- Joins two folding blades to a drone's counter-clockwise rotors. It must go on and off by hand, and must not fit the clockwise ones.
- Datum: rotor axis, top of the rotor's mounting ring z = 0.
- Ring: 19 mm outside, 9.5 mm bore. Entry slot 15.6 x 3.9 mm, 75 degrees from the locked position; locking pockets under the ledge, from z = -1.7 up to -1.1. The clockwise ring's slot is 14 x 4.9 mm.
- A spring on the rotor, 6.6 mm outside, pushes the hub up from z = -4.6; 5.8 mm long when locked.
- Shaft: 3.96 mm, up to z = 5.2.
- Blades: eyes 9 mm wide, 2.8 mm thick, under a 0.4 mm washer; 3 mm rivets at ±9.5 mm with 0.5 mm heads below. A metal plate closes the top. Blades fold at least 92 degrees each way.
- Thrust 8.5 N, torque 0.2 N m, about 160 N outward a blade.
- 24,000 a year.

Pressing down and twisting is the quickest way on by hand, and the ring's slot and pockets suit it. Injection-moulded PA6-GF30 gives the lugs their strength; two slides form the stem under the plate.

The lugs span 15.2 mm and are 3.4 mm wide. They pass this ring's slot, but are too long for the clockwise one. Once twisted, spring and thrust lift them 0.6 mm into the pockets. They lie in line with the blades, where flapping loads the hub most. A 7 mm pocket takes the spring, and a 4.04 mm hole centres the hub on the shaft.

The plate is 28.4 x 9.4 mm and 1.4 mm thick, 1.5 mm above the ring, so the rivet heads clear it by 1 mm when locked, and by 0.4 mm while the hub is pressed down 0.6 mm to twist. Beside a rivet it has 6.4 x 1.4 mm of section. Each rivet is held at both ends, so the 1 mm metal plate takes 76 of the 160 N and this one 84 N, which gives 9 MPa. The metal plate must never be left off: alone, this one would be pulled 2.1 mm above its middle, and 336 N mm would bend it with 160 MPa on top of 18. Moist PA6-GF30 breaks near 100 MPa.

A 9.4 mm square column, 3.2 mm above the plate, spaces blade and washer and stops the folded blades at their necks.

The part in build123d (millimetres):

```python
"""CCW hub. z runs up the rotor's axis; the top of the mounting ring, the brief's z = 0, is at z = 22 here."""

from math import acos, radians, sin, tan
from build123d import *

SHAFT_D = 4
PIVOT = 9.5
RIVET_D = (3, 2.4)
LUG_TOP = 20.9
HUB_STEM, HUB_PLATE, HUB_CAP, SPRING_POCKET = 9.4, (23.5, 24.9), (28.1, 29.1), 23.2
LUG_CCW = (7.6, 3.4)


def corner(before, at, after):
    """The unit vectors from a corner to its neighbours, and half the angle between them."""
    u, v = ((Vector(*p[:2]) - Vector(*at[:2])).normalized() for p in (before, after))
    return u, v, acos(max(-1, min(1, u.dot(v)))) / 2


def around(points):
    return zip(points[-1:] + points[:-1], points, points[1:] + points[:1])


def sketch(points, z=0, on=Plane.XY):
    """A face through corners (x, y) or (x, y, radius), at height z over a plane."""
    bends, edges = [], []
    for before, at, after in around(points):
        u, v, half = corner(before, at, after)
        tip, r = Vector(*at[:2], z), at[2] if len(at) > 2 else 0
        bends.append((tip + u * r / tan(half), tip + (u + v).normalized() * (r / sin(half) - r), tip + v * r / tan(half)))
    for bend, following in zip(bends, bends[1:] + bends[:1]):
        if (bend[0] - bend[2]).length > 1e-6:
            edges.append(Edge.make_three_point_arc(*bend))
        if (bend[2] - following[0]).length > 1e-6:
            edges.append(Edge.make_line(bend[2], following[0]))
    return on * Face(Wire(edges))


def inset(points, by):
    """The same outline, moved inward all round."""
    turning = sum(a[0] * b[1] - a[1] * b[0] for _, a, b in around(points))
    moved = []
    for before, at, after in around(points):
        u, v, half = corner(before, at, after)
        convex = 1 if v.cross(u).Z * turning > 0 else -1
        p = Vector(*at[:2]) + (u + v).normalized() * convex * by / sin(half)
        moved.append((p.X, p.Y, max(at[2] - convex * by, 0.2) if len(at) > 2 and at[2] else 0))
    return moved


def both(half):
    """An outline or a list of places, with its mirror image across x = 0."""
    return list(half) + [(-p[0], *p[1:]) for p in reversed(half) if p[0]]


def oblong(length, width, radius=0, at=(0, 0)):
    return [(at[0] + i * length / 2, at[1] + j * width / 2, radius) for i, j in ((1, -1), (1, 1), (-1, 1), (-1, -1))]


def stack(levels, on=Plane.XY, mode=Mode.ADD):
    """Joins outlines (z, corners) by straight lines."""
    return loft([sketch(points, z, on) for z, points in levels], ruled=True, mode=mode)


def slab(points, z0, z1, draft=0, on=Plane.XY, mode=Mode.ADD):
    """Extrudes an outline from z0 to z1; it narrows by the draft angle on the way."""
    if not draft:
        return extrude(sketch(points, z0, on), z1 - z0, on.z_dir, mode=mode)
    return stack([(z0, points), (z1, inset(points, abs(z1 - z0) * tan(radians(draft))))], on, mode)


def pegs(spots, z0, z1, d, draft=0, on=Plane.XY):
    """Round bosses or holes of diameter d at z0 that narrow toward z1."""
    long, way = abs(z1 - z0), on.z_dir * (1 if z1 > z0 else -1)
    planes = [Plane(on.from_local_coords((*spot[:2], z0)), x_dir=on.x_dir, z_dir=way) for spot in spots]
    if draft:
        return [Solid.make_cone(d / 2, d / 2 - long * tan(radians(draft)), long, plane) for plane in planes]
    return [Solid.make_cylinder(d / 2, long, plane) for plane in planes]


def cut(*solids):
    add([s for group in solids for s in (group if isinstance(group, list) else [group])], mode=Mode.SUBTRACT)


O = [(0, 0)]


def hub_plan():
    return oblong(2 * PIVOT + HUB_STEM, HUB_STEM, HUB_STEM / 2 - 0.1)


lug = LUG_CCW

reach, wide = lug
with BuildPart() as hub:
    slab(hub_plan(), *HUB_PLATE)
    slab(oblong(HUB_STEM, HUB_STEM, 0.3), HUB_PLATE[0], HUB_CAP[0])
    add(pegs(O, HUB_PLATE[0] + 0.5, LUG_TOP - 1.6, HUB_STEM - 0.05, 0.6))
    slab(oblong(2 * reach, wide, 0.6), LUG_TOP - 1.6, LUG_TOP)
    cut(pegs(O, 18, SPRING_POCKET, 7, 0.6), pegs(O, 18, 30, SHAFT_D + 0.04), pegs(both([(PIVOT, 0)]), HUB_PLATE[0] - 1, 30, RIVET_D[0] + 0.04))

result = hub.part
```
